Inside a wheel motor, this part joins the stator to a fixed axle. Take the axle's shoulder, 22 mm across, as datum, with outward positive. Beyond it the axle is 20 mm thick, with a 6 mm key from 3 to 17 that stands 2.5 mm proud. The stator has a 58 mm bore and lies from -14 to 26; its windings overhang both ends outside 64 mm diameter, all but their terminal block. A ring-shaped sensor board, 60 mm across, sits at -16.4 on three M2.5 screws at 26 mm radius. Leads leave the axle through a slot from -19 to -4, on the key's side, and must get out to the windings. There the terminal block, 8 mm wide, reaches in to 24 mm radius from -19 to -5.5, through a gap in the board. The turning drum's floor begins at 29. Peak torque is 20 N m. Two motors a robot and 20 robots a year make 40.

The leads decide the shape. Towards the sensor board the carrier is a cup, 46 mm inside and 16.4 deep, so that they have room round the axle; a notch 11 wide, open towards the board, lets them out through its wall and clears the terminal block by 1.5 mm on either side. That wall is 6 mm thick and takes the board's M2.5 threads in its rim.

I turn it from 6061-T6. The stator's seat, the cup and the bore are cut in one chucking, which keeps the stator central to the axle. A flange of 62 mm stops the stack and stays inside the windings. Bonded over 58 x 40 mm, the joint sees only 0.1 MPa at 20 N m.

The bore, 19.96 mm, presses on the axle, and a broached keyway backs it up. Without help from the press fit, the key would bear with about 2,000 N on 8 x 2.5 mm, or 100 MPa, which 6061-T6 stands. Five 8 mm holes lighten the web.

CAD program (CadQuery, mm):

```python
"""Stator carrier. Pressed and keyed on the axle; the stator is bonded on its rim, and the encoder board closes its cup. Z runs outward, and the axle's shoulder lies at Z = -1."""

import math
import cadquery as cq


def polar(r, angle):
    return r * math.cos(math.radians(angle)), r * math.sin(math.radians(angle))


PITCH = {2.5: 0.45, 3: 0.5, 4: 0.7, 5: 0.8, 6: 1}
LEAD_IN, RUN_OUT = 0.5, 3  # the chamfer at the mouth of each fit; how far a blind hole is drilled past its thread
STACK_L = 40
STATOR_ID = 58
STACK_Z = 5  # the middle of the stack
STACK_END = STACK_Z + STACK_L / 2
CARRIER_Z, CUP_D, CARRIER_FLANGE = (-17.4, -1, STACK_END + 1.5), 46, 62  # rim, floor of the cup and back
CARRIER_NOTCH, CARRIER_HOLES = (11, 12), (5, 8, 34)  # lead notch; count, size and circle of the lightening holes
SEAT_D = 20
KEY_W = 6
KEYWAY_TO = 12.8
ENCODER_SCREW_R = 26
ENCODER_SCREW_AT = (30, 150, 270)
ENCODER_TAP = 6
CARRIER_BORE, CARRIER_SEAT = SEAT_D - 0.04, STATOR_ID - 0.06
CARRIER_HOLE_AT = [90 + (k + 1) * 360 / (CARRIER_HOLES[0] + 1) for k in range(CARRIER_HOLES[0])]
CUP_RIM, CUP_FLOOR, CARRIER_BACK = CARRIER_Z
CARRIER_OUTSIDE = [(CARRIER_SEAT - 2 * LEAD_IN, CUP_RIM), (CARRIER_SEAT, CUP_RIM + LEAD_IN), (CARRIER_SEAT, STACK_END), (CARRIER_FLANGE, STACK_END), (CARRIER_FLANGE, CARRIER_BACK)]
CARRIER_INSIDE = [(CUP_D, CUP_RIM), (CUP_D, CUP_FLOOR), (CARRIER_BORE + 2 * LEAD_IN, CUP_FLOOR), (CARRIER_BORE, CUP_FLOOR + LEAD_IN), (CARRIER_BORE, CARRIER_BACK)]


def half_section(corners):
    """The section that is revolved about Z, through corners (diameter, height)."""
    return cq.Workplane("XZ").polyline([(d / 2, z) for d, z in corners]).close()


carrier = half_section(CARRIER_OUTSIDE + CARRIER_INSIDE[::-1]).revolve(360, (0, 0, 0), (0, 1, 0))

keyway = cq.Workplane("XY", origin=(0, KEYWAY_TO / 2, CUP_FLOOR)).box(
    KEY_W, KEYWAY_TO, CARRIER_BACK - CUP_FLOOR, centered=(True, True, False)
)
notch = cq.Workplane("XY", origin=(0, CUP_D / 2, CUP_RIM)).box(
    CARRIER_NOTCH[0], 16, CARRIER_NOTCH[1], centered=(True, True, False)
)
lightening_holes = (
    cq.Workplane("XY", origin=(0, 0, CUP_RIM))
    .pushPoints([polar(CARRIER_HOLES[2] / 2, a) for a in CARRIER_HOLE_AT])
    .circle(CARRIER_HOLES[1] / 2)
    .extrude(CARRIER_BACK - CUP_RIM + 1)
)

encoder_screws = cq.Workplane("XY", origin=(0, 0, CUP_RIM)).pushPoints(
    [polar(ENCODER_SCREW_R, a) for a in ENCODER_SCREW_AT]
)
threads = encoder_screws.circle(1.25).extrude(ENCODER_TAP, combine=False)
tap_drills = (
    cq.Workplane("XY", origin=(0, 0, CUP_RIM))
    .pushPoints([polar(ENCODER_SCREW_R, a) for a in ENCODER_SCREW_AT])
    .circle((2.5 - PITCH[2.5]) / 2)
    .extrude(ENCODER_TAP + RUN_OUT)
)

result = carrier.cut(keyway).cut(notch).cut(lightening_holes).cut(threads).cut(tap_drills)
```
